Cables and 4 mm air tubes run through a steel tube in a robot's forearm. They twist as the forearm rolls 190° each way, and the tube's bare ends would wear them through. Each end needs a smooth mouth.

- Tube: 18 mm outside, 15 mm bore, square ends.
- It has an outside groove, 2 mm wide and 0.4 deep, from 7 to 9 mm behind each end.
- Behind the end, 9 mm of tube is free up to a flange, or 10 mm up to a pulley, which spins round the tube.
- The bundle is 10.7 mm across and leaves the tube in a curve.
- One end is fitted deep inside the elbow, by hand and without tools. The part must come off again for service.
- No grease.
- Two per arm, so 600 a year.

Acetal is slippery against the lines and springy enough to snap on, so one turned piece does both jobs.

In front, a 14 mm bore opens in an arc of 4 mm radius to a lip 24 mm across. The bore is 1 mm smaller than the tube's, so the lines never meet the steel edge. They can rub on the bore's own inner edge, though, which stands 0.5 mm proud of the tube's wall. Left square, it would wear them, so it is rounded to a radius of 0.4 mm.

Behind, a skirt 9 mm long and 1.5 thick slips over the tube. Six slits, 3 mm wide, cut it into spring fingers, each with a bead that drops 0.35 mm into the groove. To pass the tube, a finger bends by that much over about 7.9 mm. Taken as a flat strip, its strain is 1.5 x 1.5 x 0.35 / 7.9² = 1.3%, which acetal bears. Once seated, the bead clears the groove's floor by 0.05 mm, so the fingers rest unloaded. Its flanks slope at 30° both ways, so a firm pull takes it off again.

The part in CadQuery (millimetres):

```python
"""Sleeve mouth."""

import math
import cadquery as cq

LEAD_IN = 0.5  # how far the bead's lead-in widens towards the skirt's end, on the radius
J4_SLEEVE = (18, 1.5, 84)  # stainless tube, turned to size: outside, wall, length
MOUTH = (24, 14, 9, 4)  # an acetal bell mouth snaps over each of its ends: outside, bore, length on the tube, radius of the bell
MOUTH_ROUND = 0.4  # radius of the bore's inner edge, which stands proud of the tube's wall
MOUTH_FINGERS, MOUTH_WALL, MOUTH_SLIT, MOUTH_PLAY = 6, 1.5, 3, 0.05  # its skirt is slit into spring fingers
MOUTH_BEAD, MOUTH_FLANK, SLEEVE_GROOVE = 0.35, 30, (2, 0.4)  # how far their bead catches, and its lead-in both ways; width and depth of its groove
SLEEVE_GROOVES = (MOUTH[2] - SLEEVE_GROOVE[0], J4_SLEEVE[2] - MOUTH[2])


def mouth_profile():
    """About z, with the tube's end at 0. The inside starts with the bead, and its last span is the bell's arc."""
    (d, bore, length, bell), seat, crest = MOUTH, (J4_SLEEVE[0] + MOUTH_PLAY) / 2, J4_SLEEVE[0] / 2 - MOUTH_BEAD
    foot, slope = -SLEEVE_GROOVES[0], math.tan(math.radians(MOUTH_FLANK))
    outside = [(seat + MOUTH_WALL, -length), (seat + MOUTH_WALL, 0), (d / 2, 0), (d / 2, bell)]
    bead = [(crest + LEAD_IN, -length), (crest, LEAD_IN / slope - length), (crest, foot - (seat - crest) / slope), (seat, foot)]
    return outside, [*bead, (seat, 0), (bore / 2, 0), (bore / 2 + bell, bell)]


outside, (*seat, lip) = mouth_profile()
bell_middle = (lip[0] - MOUTH[3] * math.sqrt(0.5), MOUTH[3] * math.sqrt(0.5))
mouth = (
    cq.Workplane("XZ")
    .moveTo(*seat[-1])
    .threePointArc(bell_middle, lip)
    .polyline([*outside[::-1], *seat[:-1]], includeCurrent=True)
    .close()
    .revolve(360, (0, 0, 0), (0, 1, 0))
    .faces("%TORUS")
    .edges("<Z")
    .fillet(MOUTH_ROUND)
)
slits = (
    cq.Workplane("XY")
    .polarArray(J4_SLEEVE[0] / 2, 0, 360, MOUTH_FINGERS)
    .rect(MOUTH[0] - J4_SLEEVE[0], MOUTH_SLIT)
    .extrude(-MOUTH[2])
)

result = mouth.cut(slits)
```
